Design the left half of the cover round the nose of a robot forearm, where a vertical quill passes through. Datum: quill axis; z = 0 at the forearm's underside; x forward, y left.

- It must come off sideways with quill and tool in place. The right half meets it at y = 0.
- Outline to match the cap above, which starts at z = 71: 50 half-wide, half round in front, rear end at x = -95.
- Inside: a boss 86 across at z = 0, tapering 1.5° a side to 83 at z = -55, with an M4 thread at y = 42.2, z = -30; a plate edge at y = 45 with an M4 thread at z = 62. Both threads lie at x = 0.
- The forearm's floor, 46 half-wide, z = 0 to 10, runs out to the rear.
- A tool flange 75 across rises through the bottom to z = -80. Stay above z = -110.
- Screw heads must not stand proud.
- Hand knocks only; indoor, painted finish.
- 12 a year.

Only hands touch this cover, so a 3 mm wall is enough. At twelve a year a mould would never pay. I print it upright in ASA, on supports, then sand and paint it.

The shell runs from z = -95 to just under the cap and stops 0.15 mm short of the middle plane, which leaves a 0.3 mm seam between the halves. Its inside is 47 mm from the axis, 1 mm clear of the forearm's floor. The rear is open above the forearm's underside so the floor can pass, and closed below it. The hole in the bottom is 78 mm across, 1.5 mm clear of the tool flange all round.

Two 12 mm pads reach in to the boss and the plate, so the screws clamp solid plastic instead of bending the wall. Their heads sit 2.5 mm deep, which hides an M4 button head. The bottom edge is rounded by 4 mm.

The model, in CadQuery:

```python
"""Left nose shell. Here x starts at the elbow, so the quill's axis is at x = 370; y and z are the brief's."""

import math
import cadquery as cq

CLEAR = {3: 3.4, 4: 4.5, 5: 5.5, 6: 6.6, 8: 9, 10: 11, 12: 13.5}
LINK_2 = 370
DRAFT = 1.5
COVER_T = 3
COVER_PLAY = 1
SEAM = 0.3
NOSE_X = 275
NOSE_R = 50
NOSE_Z = (-95, 71, 130)
NOSE_BOSS = 86
NOSE_BOSS_H = 55
NOSE_SCREW_Z, NOSE_SCREW_SEAT = (-30, 62), 47.5
NUT_PLATE_R = 45
TOOL_FLANGE = (75, 40)


def block(x, y, z):
    """A block between the limits x, y and z."""
    return cq.Workplane("XY", origin=(x[0], y[0], z[0])).box(
        x[1] - x[0], y[1] - y[0], z[1] - z[0], centered=False
    )


def rod(d, y, z, length):
    """A rod along +y from (LINK_2, y, z)."""
    return cq.Workplane("XZ", origin=(LINK_2, y, z)).circle(d / 2).extrude(-length)


NOSE_PAD = 12


def nose_body(inset, z):
    back, front = NOSE_X + inset, LINK_2 + NOSE_R - inset
    half = NOSE_R - inset
    r = half - 0.2
    return (
        cq.Workplane("XY", origin=(0, 0, z[0]))
        .moveTo(back, -half)
        .lineTo(front - r, -half)
        .tangentArcPoint((front, r - half), relative=False)
        .lineTo(front, half - r)
        .tangentArcPoint((front - r, half), relative=False)
        .lineTo(back, half)
        .close()
        .extrude(z[1] - z[0])
    )


low, seam, _ = NOSE_Z
inner = NOSE_R - COVER_T

shell = (
    nose_body(0, (low, seam - SEAM))
    .faces("<Z")
    .edges()
    .fillet(4)
    .cut(nose_body(COVER_T, (low + COVER_T, seam)))
    .cut(block((NOSE_X, NOSE_X + COVER_T), (-inner, inner), (-COVER_PLAY, seam)))
    .cut(
        cq.Workplane("XY", origin=(LINK_2, 0, low))
        .circle((TOOL_FLANGE[0] + 3) / 2)
        .extrude(COVER_T)
    )
    .cut(block((NOSE_X, 2 * LINK_2), (-2 * NOSE_R, SEAM / 2), (low, seam)))
)

for z, seat in zip(NOSE_SCREW_Z, (NOSE_BOSS / 2 - 2, NUT_PLATE_R)):
    shell = (
        shell.union(rod(NOSE_PAD, seat, z, NOSE_R - 1 - seat))
        .cut(rod(CLEAR[4], 0, z, NOSE_R))
        .cut(rod(8.4, NOSE_SCREW_SEAT, z, NOSE_R))
    )

boss = cq.Solid.makeCone(
    NOSE_BOSS / 2,
    NOSE_BOSS / 2 - NOSE_BOSS_H * math.tan(math.radians(DRAFT)),
    NOSE_BOSS_H,
    pnt=cq.Vector(LINK_2, 0, 0),
    dir=cq.Vector(0, 0, -1),
)

result = shell.cut(cq.Workplane(obj=boss))
```
